We need an end cover that stops a valve's spool when someone thumps the knob. Take the body's end face as datum and measure depth away from it.

The body's end is 35 x 22 mm (x, y). Two M3 x 8 screws with 6 x 0.5 mm washers hold the cover at (13.5, -7.5) and (-13.5, 7.5). They must enter the body by 4.5 mm, and their 2.4 mm heads may not stand out below. The spool's foot, 7.5 mm across with a 0.3 mm chamfer, arrives on the centre line and must stop at a depth of exactly 1 mm, with up to 300 N behind it. Each 4 mm stroke moves 200 mm³ of air in or out under the foot, and that air has to escape. There is no other pressure.

Depth available: 7 mm. Expect oil mist and -20 to 70 °C. 20,000 a year.

With no pressure to hold, this can be a moulding, and glass-filled nylon gives it stiffness. It is 6 mm deep and cored from the body's side to a 2 mm floor, so the walls stay even and the pockets are hidden. Its sides, pockets and recesses are drafted 1 degree.

A 7 mm boss with a 4 mm core stands in the middle, its top 1 mm below the body. The foot bears on about 25 mm², so 300 N gives 12 MPa. A diagonal rib carries the push from the boss to both screws. Bending there is the weak point and needs a load test.

Open corner recesses, 3 mm deep, hide the heads and leave 3 mm of plastic under the washers. They are 7.3 mm wide (x), which leaves a gap of 0.25 mm beside a centred washer; at 7 mm, their draft would bring the inner wall 0.05 mm inside the washer's edge. A 0.5 mm slot in each long rim lets the air out.

The part in CadQuery (millimetres):

```python
"""Bottom cover. z = 0 is its underside; the body's end face, where depth is 0, lies at z = 6."""

from math import atan2, degrees
import cadquery as cq

WIDTH, DEPTH, CORNER_R = 35, 22, 1
SCREW_CLEAR_D = 3.4
SCREW_X, SCREW_Y = 13.5, 7.5
BOTTOM_SCREWS = [(SCREW_X, -SCREW_Y), (-SCREW_X, SCREW_Y)]
CAP_H, CAP_EDGE_R, DRAFT = 6, 0.5, 1
CAP_WALL, CAP_FILLET, POCKET_R, RIB_W = 2, 0.6, 0.9, 1.2
BOSS_D, BOSS_HOLE_D = 7, 4  # stops the spool when pushed
FOOT_ROOM_D, FOOT_ROOM_H = 9, 1  # over the boss
RECESS_W, RECESS_D, RECESS_H, RECESS_R = 7.3, 8, 3, 2  # its drafted wall clears the washer by 0.25
RECESSES = [(WIDTH / 2, -DEPTH / 2), (-WIDTH / 2, DEPTH / 2)]
VENT_W, VENT_H = 2.6, 0.5  # one in each long side


def make_cap_blank():
    """The bottom cover's outside: a drafted plate with a recess for each screw head."""
    outline = cq.Sketch().rect(WIDTH, DEPTH).vertices().fillet(CORNER_R)
    recess_outlines = (
        cq.Sketch()
        .push(RECESSES)
        .rect(2 * RECESS_W, 2 * RECESS_D)
        .reset()
        .vertices()
        .fillet(RECESS_R)
    )
    recesses = cq.Workplane("XY").placeSketch(recess_outlines).extrude(RECESS_H, taper=DRAFT)
    return (
        cq.Workplane("XY", origin=(0, 0, CAP_H))
        .placeSketch(outline)
        .extrude(-CAP_H, taper=DRAFT)
        .faces("<Z")
        .edges()
        .fillet(CAP_EDGE_R)
        .cut(recesses)
    )


# Cored out from the body's side, round the stop boss and its ribs; one rib carries the push to the screws
pockets = (
    cq.Sketch()
    .rect(WIDTH - 2 * CAP_WALL, DEPTH - 2 * CAP_WALL)
    .push(RECESSES)
    .rect(2 * (RECESS_W + CAP_WALL), 2 * (RECESS_D + CAP_WALL), mode="s")
    .reset()
    .rect(RIB_W, DEPTH, mode="s")
    .rect(WIDTH, RIB_W, angle=degrees(atan2(-SCREW_Y, SCREW_X)), mode="s")
    .circle(BOSS_D / 2, mode="s")
    .clean()
    .reset()
    .vertices()
    .fillet(POCKET_R)
    .reset()
    .circle(BOSS_HOLE_D / 2)
)
cores = (
    cq.Workplane("XY", origin=(0, 0, CAP_H))
    .placeSketch(pockets)
    .extrude(CAP_WALL - CAP_H, taper=DRAFT)
    .faces("<Z")
    .edges()
    .fillet(CAP_FILLET)
)

# The room under the spool breathes through the rim
vents = (
    cq.Workplane("XY", origin=(0, 0, CAP_H))
    .pushPoints([(0, (CAP_WALL - DEPTH) / 2), (0, (DEPTH - CAP_WALL) / 2)])
    .box(VENT_W, 2 * CAP_WALL, 2 * VENT_H)
)

result = (
    make_cap_blank()
    .cut(cores)
    .pushPoints([(0, 0)])
    .hole(FOOT_ROOM_D, FOOT_ROOM_H)
    .cut(vents)
    .pushPoints(BOTTOM_SCREWS)
    .hole(SCREW_CLEAR_D)
)
```
